When a cleaning robot bumps into something, its plastic front skirt is pushed in at the rim. Design the stop that backs it.

Measure back from the skirt's inner face and up from the floor. The skirt's lower edge is at 72 mm, and a rubber contact edge outside it covers 69 to 85 mm. Above is a steel plate, underside at 128 mm, to which the stop is welded. Leave about 2 mm to the skirt, so that it can be fitted.

A castor turns about an upright axis 94 mm back and 60 mm to the side of the nearest stops. Between 72 and 100 mm height it sweeps a radius of 85 mm.

One stop may take the robot's full push, 1,000 N. Four go into each robot: 8,000 a year. The area is wet.

A flat plate on edge is stiff in the direction of the push, and needs only a laser cut. I use 6 mm S235, powder coated with the frame after welding.

The front edge stands upright from 72 to 86 mm, right behind the contact edge, and then leans back to the weld. The rear edge slopes from 11.5 mm of width at the foot to 32 mm at the plate. That follows the bending moment and keeps clear of the castor.

At the weld, 1,000 N × 49 mm = 49 N m acts on a 32 × 6 section of 1,024 mm³, which gives 48 MPa. The lower corners have 3 mm radii.

CAD program (CadQuery, mm):

```python
"""Rim prop. Hangs under the nose plate, and backs the skirt behind the contact edge.

x runs back from a line 1.5 mm behind the skirt's inner face, so the front edge at x = 0.5 leaves 2 mm; y is the height above the floor.
"""

import cadquery as cq

NOSE_Z = 128
STAY_T = 6
RIM_PROP_Z = (72, 86)


low, high = RIM_PROP_Z
prop = (
    cq.Workplane("XY")
    .polyline([(0.5, low), (0.5, high), (8, NOSE_Z), (40, NOSE_Z), (12, low)])
    .close()
    .extrude(STAY_T)
    .edges("|Z and (not >Y)")
    .fillet(3)
)

result = prop
```
